In a fibre splicer's cover, two small sprung feet hold bare glass fibre down in its grooves while an arc welds it. Design the foot that carries the contact tip; we use 6,000 a year.

Heights are from the tip's lower face, with the foot on the glass. The tip is a ceramic disc, 4 mm across and 1 mm thick, bonded under the foot. The foot slides upright in a 2.7 mm bore that runs from 7.5 to 12.8 mm. A coil spring, 2.9 mm inside and 3.3 mm outside, works between foot and bore housing; at a length of 4.5 mm it gives the 0.12 N we want. A 1.9 mm E-clip, 0.5 mm thick, keeps the foot in when the cover opens, and must let it drop 0.8 mm. Fixed walls stand 2.5 mm from the foot's axis at tip level. The arc burns 4.6 mm from that axis.

The foot's edge comes within 2.6 mm of the arc, so I use PPS with 40 % glass, which stays stiff when hot and resists burning.

The shoe is 4 mm across, like the tip it backs, and clears the walls by 0.5 mm. It runs from 1 to 3 mm high. Its top is the spring's seat: 7.5 less 3 gives the 4.5 mm length that makes 0.12 N. Above it a 2.5 mm stem runs with 0.1 mm a side in the bore, free enough for so light a spring, and passes through the coil.

The clip's groove starts at 13.6 mm, which is 0.8 mm above the bore housing, and so sets the drop. It is 1.9 mm across and 0.55 mm wide, and the stem ends at 15.2 mm.

The piece is round but moulded on its side, parted through the axis, because the groove would lock in a mould that opened lengthwise.

The model, in CadQuery:

```python
"""Presser foot. It carries a lapped ceramic tip, which alone touches the glass."""

import cadquery as cq

SHOE_D = 4
SHOE_H = 3
STEM_D = 2.5
STEM_TOP = 15.2
CLIP_Z = 13.6
CLIP_GROOVE = (1.9, 0.55)
TIP_T = 1

groove, width = CLIP_GROOVE

result = (
    cq.Workplane("XY", origin=(0, 0, TIP_T))
    .circle(SHOE_D / 2)
    .extrude(SHOE_H - TIP_T)
    .faces(">Z")
    .workplane()
    .circle(STEM_D / 2)
    .extrude(STEM_TOP - SHOE_H)
    .faces(">Z")
    .chamfer(0.25)
)

# the clip's groove
result = result.cut(
    cq.Workplane("XY", origin=(0, 0, CLIP_Z))
    .circle(SHOE_D / 2)
    .circle(groove / 2)
    .extrude(width)
)
```
